The rotating housing of a small outrunner motor joins magnets, shaft and propeller. Heights are from the motor's mounting face. A steel ring, 27.65 mm outside and 25.2 mm inside, is pressed in from below and spans 4.3 to 11.3 mm. Fourteen arc magnets, 4.6 mm wide and 0.8 mm thick, are bonded inside it, evenly spaced, and reach up to 12 mm. The fixed windings end at 13.1 mm and need cooling air. A knurled shaft seat of 5.23 mm comes from below, with a 7 mm flange that stops at 13.6 mm. The propeller is clamped down at 17 mm. Peak torque is 0.185 N m, and the speed reaches 45,400 rpm unloaded. It runs outdoors in dry air; 12,000 a year.

At 45,400 rpm the 29.2 mm rim moves at 69 m/s, which loads aluminium with about 13 MPa by its own spin. The press fit matters more: 0.05 mm on 27.6 mm stretches the 0.8 mm wall by 0.18 %, or at most 130 MPa. That calls for a strong alloy, so the bell is 7075-T6, turned in one piece so that bore, hub and propeller seat run true, then milled and anodised.

A step at 11.3 mm stops the ring. Fourteen pockets, 0.7 mm deep, are milled into it. The teeth between them space the magnets, so bonding needs no jig.

The web starts at 13.6 mm, 0.5 mm above the windings, and thickens toward an 11 mm boss that gives the shaft a 3.4 mm long hub. Five hexagonal and five Y-shaped windows let air through and leave spokes for the torque. The finished rotor still has to be balanced.

CAD program (build123d, mm):

```python
"""Bell."""

import math
from build123d import *

LEAD_IN = 0.3
BELL_D, BELL_Z, BELL_WEB, BELL_RIM, BELL_TOP, BELL_BOSS_D, BELL_BORE = 29.2, 4.3, 13.6, 15, 17, 11, 5.2
RING_D = 27.6
RING_TOP = 11.3
MAGNET_TOP = 12
POLES = 14
MAGNET_POCKET = [(10.5, 2.35, 1.05), (13.6, 2.35, 1.05)]  # the teeth between these pockets space the magnets, with 0.05 of play a side
WINDOWS, WINDOW_AT, WINDOW_R = 5, 9.5, 2.8
Y_WINDOW = [(6.1, 1.2, 1.05), (8.1, 1.25, 2), (12.3, 4.4, 1.05), (13.1, 1.2, 5)]
CUT = Mode.SUBTRACT


def level(z):
    return Plane.XY.offset(z)


def both_y(half):
    """An outline that is symmetric about y = 0, from its +y half."""
    return [*half, *((p[0], -p[1], *p[2:]) for p in reversed(half))]


def hexagon(x, y, radius, r, turn=0):
    return [(x + radius * math.cos(math.radians(a + turn)), y + radius * math.sin(math.radians(a + turn)), r) for a in range(0, 360, 60)]


def anticlockwise(points):
    area = sum(p[0] * q[1] - q[0] * p[1] for p, q in zip(points, points[1:] + points[:1]))
    return points if area > 0 else points[::-1]


def corners(points):
    """Each corner with the unit ways to the corner before and after it, and its radius."""
    points = anticlockwise(list(points))
    spots = [Vector(*p[:2]) for p in points]
    for k, (point, spot) in enumerate(zip(points, spots)):
        yield spot, (spots[k - 1] - spot).normalized(), (spots[(k + 1) % len(spots)] - spot).normalized(), point[2] if len(point) > 2 else 0


def rounded(points):
    """For each (x, y) corner its point or, if a third number rounds it, the start, middle and end of its arc."""
    turns = []
    for spot, back, on, r in corners(points):
        half = math.radians(back.get_angle(on)) / 2
        reach = r / math.tan(half)
        turns.append((spot + back * reach, spot + (back + on).normalized() * (r / math.sin(half) - r), spot + on * reach) if r else (spot,))
    return turns


def outline(points, plane=Plane.XY):
    """A sketch through such corners."""
    turns = rounded(points)
    with BuildSketch(plane) as sketch:
        with BuildLine():
            for turn, following in zip(turns, turns[1:] + turns[:1]):
                if len(turn) == 3:
                    ThreePointArc(*turn)
                Line(turn[-1], following[0])
        make_face()
    return sketch.sketch


def turned(points):
    """A half section (radius, z), to be revolved about z."""
    return outline(points, Plane.XZ)


BELL_STEP_D, BELL_CONE, WINDOW_Z = 24, (8, 16.2), BELL_WEB - 0.2  # the ring's and magnets' stop; where the top starts to rise, and how high
BELL_CUP = [(RING_D / 2 + LEAD_IN, BELL_Z), (RING_D / 2, BELL_Z + LEAD_IN), (RING_D / 2, RING_TOP), (BELL_STEP_D / 2, RING_TOP), (BELL_STEP_D / 2, BELL_WEB)]
BELL_CROWN = [(BELL_BOSS_D / 2, BELL_TOP), (BELL_BOSS_D / 2, BELL_CONE[1]), (BELL_CONE[0], BELL_RIM), (BELL_D / 2 - 0.5, BELL_RIM), (BELL_D / 2, BELL_RIM - 0.5)]

hub = [(BELL_BORE / 2, BELL_TOP), (BELL_BORE / 2, BELL_WEB + LEAD_IN), (BELL_BORE / 2 + LEAD_IN, BELL_WEB)]
with BuildPart() as part:
    revolve(turned([*BELL_CUP, *reversed(hub), *BELL_CROWN, (BELL_D / 2, BELL_Z)]), Axis.Z)
    for k in range(POLES):
        extrude(outline(both_y(MAGNET_POCKET), level(RING_TOP).rotated((0, 0, 360 * k / POLES))), MAGNET_TOP - RING_TOP, mode=CUT)
    for k in range(WINDOWS):
        extrude(outline(hexagon(WINDOW_AT, 0, WINDOW_R, 1.05), level(WINDOW_Z).rotated((0, 0, 360 * k / WINDOWS))), BELL_TOP, mode=CUT)
        extrude(outline(both_y(Y_WINDOW), level(WINDOW_Z).rotated((0, 0, 360 * (k + 0.5) / WINDOWS))), BELL_TOP, mode=CUT)

result = part.part
```
